At the front of a spring-loaded drawbar, this piece pulls four fingers that hold a tool's pull stud, and pushes the stud out at a tool change. It slides in a 17.4 mm bore that ends at a shoulder, the datum, where a 12.1 mm bore goes on. With the piece against the shoulder, the fingers' inward hooks lie 24.4 to 30.4 mm ahead; they leave an 8.2 mm hole, with an 11.3 mm bore in front, and 2 mm slits between fingers. They must tilt 4.7 degrees. The seated stud ends 46.6 mm ahead, and after 5 mm of travel it must be pushed 0.5 mm. The drawbar brings an M10 x 1 threaded end, 14 mm long with its relief. Pull is 3.7 kN; a stuck tool takes up to 7.5 kN of push. We need 300 a year.

The length follows from the knock-out: 46.6 + 0.5 - 5 = 42.1 mm. The fingers hook behind a head of 11.2 mm diameter, on a neck 7 mm thick and 6.6 mm long. That gives the 6 mm hooks 0.6 mm of end play and 0.6 mm all round, so they can tilt.

The neck is the weak section. With a stuck tool it carries 7,500 / 38.5 = 195 MPa in compression. The hooks press on about 34 mm² of the head's rear face, or 110 MPa, at every tool change. So I take 42CrMo4, hardened right through, since both neck and contact face need it.

The rear 23.8 mm is ground to 17.35 mm and guides the drawbar's front end in the bore. Its end face meets the shoulder when no tool is in. The M10 x 1 thread is 16 mm deep, so the bar's shoulder seats before its thread runs out. The piece is turned, tapped, hardened and then ground.

CAD program (FreeCAD, mm):

```python
"""Gripper. Z runs rearward from the head's front face; the bore's shoulder, the datum, is at z = 42.1.

STUD_END and FINGER_DEPTH are depths from the spindle's nose face; X_ places count from a plane 50 mm (NOSE) behind it.
"""

import FreeCAD as App
import Part
from FreeCAD import Vector

FRONT = Vector(0, 0, -1)
NOSE = 50
THROAT_D = 17.4
STUD_END = 71.4
KNOB_D = 11.3
STROKE = 5
OVERTRAVEL = 0.6
KNOCK_OUT = 0.5
FINGER_DEPTH = 61
FINGER_GRIP = 26
FINGER_L = 32
BAR_STUB = 14
X_FINGER = FINGER_DEPTH + OVERTRAVEL - NOSE
X_GRIPPER = STUD_END - KNOCK_OUT + STROKE - NOSE
X_BAR = 68


def turned(corners):
    """A solid turned about Z from its corners (diameter, z)."""
    points = [Vector(d / 2, 0, z) for d, z in corners]
    face = Part.Face(Part.makePolygon(points + points[:1]))
    return face.revolve(Vector(0, 0, 0), Vector(0, 0, 1), 360)


def tapped(place, way, d, depth, pitch, core):
    """The thread's hole, drilled on to core."""
    thread = Part.makeCylinder(d / 2, depth, place, way)
    drilled = Part.makeCylinder((d - pitch) / 2, core, place, way)
    return thread.fuse(drilled)


GRIPPER_D, GRIPPER_L, GRIPPER_HEAD = THROAT_D - 0.05, X_BAR - X_GRIPPER, X_FINGER + FINGER_GRIP - X_GRIPPER
GRIPPER_NECK = (7, GRIPPER_HEAD, FINGER_L - FINGER_GRIP + 0.6)
HEAD_D = KNOB_D - 0.1
SHOULDER = sum(GRIPPER_NECK[1:])
GRIPPER = turned([
    (0, 0),
    (HEAD_D - 2 * 0.4, 0),
    (HEAD_D, 0.4),
    (HEAD_D, GRIPPER_HEAD),
    (GRIPPER_NECK[0], GRIPPER_HEAD),
    (GRIPPER_NECK[0], SHOULDER),
    (GRIPPER_D - 2 * 0.4, SHOULDER),
    (GRIPPER_D, SHOULDER + 0.4),
    (GRIPPER_D, GRIPPER_L - 1),
    (GRIPPER_D - 2 * 1, GRIPPER_L),
    (0, GRIPPER_L),
])  # its head knocks the stud out
GRIPPER_TAP = tapped(Vector(0, 0, GRIPPER_L), FRONT, 10, BAR_STUB + 2, 1, BAR_STUB + 4.6)

result = GRIPPER.cut(GRIPPER_TAP).removeSplitter()
Part.show(result)
```
